The left side of a robot's upper arm carries a motor end and a moving cable harness, and it needs a cover that comes off for service. Take the shoulder joint's axis as x 0, z 0 on the flat cast face that the cover sits on. The casting's outline is a 54 mm radius about that point and a 39 mm radius about x 0, z 210, joined by a straight front and a hollow rear curve of 80 mm radius about x -117, z 68. M3 threads, 7 mm deep, lie at (43, 38), (36, 165), (-32, 165) and (-32, 46). Near the shoulder the motor, 38 mm in diameter, stands 16 mm above the face and the leads round it about 17 mm; from z 140 upward the harness stays under 5 mm. The cover is white like the arm and carries no load. Fifty a year.

What lies underneath sets the depth. The shell is 22 mm high with a 2 mm wall, so its inside stands 20 mm off the face and clears the motor by 4 mm. Further up, the harness lies flat, so the outer face slopes in until only 11 mm of height is left at the elbow end. That makes the arm slimmer there.

The rim follows the casting's outline, drawn in by 0.2 mm. The outer edge is rounded over 10 mm at the shoulder. Further up, the sloping face cuts that rounding off: at the elbow end the sides have drawn in by less than 2 mm, and meet the face at a plain corner.

Each screw has a closed 9.5 mm boss with a 6.2 mm well. Its head bears on 4 mm of plastic near the face, and an M3 x 10 screw then reaches 6 mm into the thread.

With this curved form and fifty pieces a year, sintering in PA12 suits better than a mould. The cover is printed outer face down and painted.

CAD program (CadQuery, mm):

```python
"""Left arm cover. x and z are the brief's; y points out from the arm, and the cast face lies at y 62."""

import math
import cadquery as cq

CLEAR = {3: 3.4, 4: 4.5, 5: 5.5, 6: 6.6, 8: 9}

UPPER_LENGTH = 210
J3_AT = (0, UPPER_LENGTH)
UPPER_SIDE = [(0, 0, 54), (*J3_AT, 39), (-117, 68, -80)]
UPPER_SEAM, UPPER_CROWN, UPPER_TAPER = 62, 22, [(84, 25), (73, 150)]
UPPER_SCREWS = [(43, 38), (36, 165), (-32, 165), (-32, 46)]
COVER_WALL = 2
COVER_GRIP = 4


def plane(level):
    return cq.Workplane("XZ", origin=(0, level, 0))


def outline(circles, level, inset=0):
    """The band laid anticlockwise round circles (u, v, r); a negative r is a hollow curve."""
    wheels, runs = [(cq.Vector(u, v), r - inset) for u, v, r in circles], []
    for (a, ra), (b, rb) in zip(wheels, wheels[1:] + wheels[:1]):
        along, sine = (b - a).normalized(), (ra - rb) / (b - a).Length
        out = along * sine + cq.Vector(along.y, -along.x) * math.sqrt(1 - sine * sine)
        runs.append((a + out * ra, b + out * rb))
    band = plane(level).moveTo(runs[0][0].x, runs[0][0].y)
    for (_, q), (r, _) in zip(runs, runs[1:] + runs[:1]):
        band = band.lineTo(q.x, q.y).tangentArcPoint((r.x, r.y), relative=False)
    return band.close().val()


def slab(circles, levels):
    """Lofts an outline through levels (place on the axis, inset)."""
    return cq.Workplane(obj=cq.Solid.makeLoft([outline(circles, at, inset) for at, inset in levels]))


def crown(seam, height, width, inset):
    """Levels of a cover's rounded edge, from its seam outward."""
    return [(seam + height * rise, inset + width * run) for rise, run in ((0, 0), (0.35, 0.08), (0.65, 0.28), (0.87, 0.6), (1, 1))]


def pins(screws, d, start, end):
    """A round bar at each screw, from start down to end."""
    return plane(start).pushPoints(screws).circle(d / 2).extrude(start - end)


def side_cover(circles, seam, height, width, inset, screws, taper):
    """A left-hand shell with a boss and a sunk head for each screw; taper gives the tool that trims its face, given the wall."""
    room = (
        slab(circles, crown(seam - 0.5, height - COVER_WALL + 0.5, width - 1.2, inset + COVER_WALL))
        .cut(taper(COVER_WALL))
        .cut(pins(screws, 9.5, seam + height, seam - 1))
    )
    return (
        slab(circles, crown(seam, height, width, inset))
        .cut(taper(0))
        .cut(room)
        .cut(pins(screws, 6.2, seam + height, seam + COVER_GRIP))
        .cut(pins(screws, CLEAR[3], seam + COVER_GRIP, seam))
    )


def upper_taper(wall):
    """The space outside the tapered face, whose bend is rounded to radius 200."""
    (thick, low), (thin, high) = UPPER_TAPER
    lean = math.atan2(thick + 1 - thin, high - (low - 11))
    reach = 200 * math.tan(lean / 2)  # from the bend's corner to each end of its arc
    return (
        cq.Workplane("YZ")
        .moveTo(thick - wall + 1, low - 11)
        .lineTo(100, low - 11)
        .lineTo(100, 260)
        .lineTo(thin - wall, 260)
        .lineTo(thin - wall, high + reach)
        .tangentArcPoint((thin - wall + reach * math.sin(lean), high - reach * math.cos(lean)), relative=False)
        .close()
        .extrude(70, both=True)
    )


def make_left_arm_cover():
    return side_cover(UPPER_SIDE, UPPER_SEAM, UPPER_CROWN, 10, 0.2, UPPER_SCREWS, upper_taper)


result = make_left_arm_cover()
```
